- A gripper jaw swings about 22° on this pin, for 5 million picks.
- Datum: the frame's middle plane. Two 1.5 mm steel plates have their inner faces at ±7.5 mm, each with a 3 mm hole.
- The jaw carries a dry PTFE-lined bush, 4 mm bore, from −5 to +5 mm.
- Between the jaw and each plate lies a plastic spacer with a 4.1 mm bore.
- The pin must also hold the plates 15 mm apart, and hold them together.
- Side load from the jaw: up to 100 N.
- Above the upper plate there is room for 0.3 mm, in a dimple of the cover sheet that is 4.6 mm wide at the plate and 4 mm at its floor.
- Yearly need: 3,000.

The pin must be a bearing journal, a distance piece and a fastener that stands only 0.3 mm proud. That points to a shouldered rivet, turned from S235 and left soft for riveting.

The journal is 3.96 mm, which gives 0.04 mm of play in the bush. It is fine-turned to Ra 0.4, because the PTFE lining wears on a rough pin. The bush sees 100 / (4 × 10) = 2.5 MPa, which is light for a dry one.

The pin spans 16.5 mm between the plates' middles. Bending is 50 N × (8.25 − 2.5) mm = 290 N mm, or 47 MPa, so soft steel is strong enough.

The shoulders are exactly 15 mm apart and set the plates' gap. Necks of 2.96 mm fit the plates' holes. They are turned straight and stand 0.75 mm out of the plates, which is the metal that the heads need, so the pin is 19.5 mm long before riveting. Each end is drilled 1.8 mm wide and 1.95 mm deep, so a light press rolls it into a head 4.2 mm wide and 0.3 mm high. The hole is then 1.5 mm deep, as the program shows it.

CAD program (build123d, mm):

```python
"""Pivot pin as riveted, with both ends already rolled over; they are turned straight."""

from math import radians, tan
from build123d import *

FRAME_GAP = 15
DRILL_POINT = 140
PLATE_T = 1.5
PIVOT_BORE = 4
RIVET_HOLE, RIVET_HEAD_D, RIVET_HEAD_H, RIVET_HOLLOW, RIVET_HOLLOW_DEPTH = 3, 4.2, 0.3, 1.8, 1.5
RUN = 0.04
FRAME_H = FRAME_GAP + 2 * PLATE_T


def point_length(d, angle=DRILL_POINT):
    return d / 2 / tan(radians(angle / 2))


def half_section(points, plane=Plane.XZ):
    """The outline of a turned shape, as (radius, height) corners."""
    with BuildSketch(plane) as section:
        with BuildLine():
            Polyline(*points, close=True)
        make_face()
    return section.sketch


def both_ends(points):
    """The upper half of an outline, followed by its mirror image below z = 0."""
    return points + [(r, -z) for r, z in reversed(points)]


d = PIVOT_BORE - RUN

shoulder, face, top = FRAME_GAP / 2, FRAME_H / 2, FRAME_H / 2 + RIVET_HEAD_H
neck, hollow, head, floor = (RIVET_HOLE - RUN) / 2, RIVET_HOLLOW / 2, RIVET_HEAD_D / 2, top - RIVET_HOLLOW_DEPTH
outline = [(0, floor - point_length(RIVET_HOLLOW)), (hollow, floor), (hollow, top), (head, top), (head, face), (neck, face), (neck, shoulder), (d / 2, shoulder)]
with BuildPart() as rivet:
    revolve(half_section(both_ends(outline)), Axis.Z)
    ends = rivet.faces().filter_by(Plane.XY).sort_by(Axis.Z)
    fillet(ends[0].edges() + ends[-1].edges(), 0.2)

result = rivet.part
```
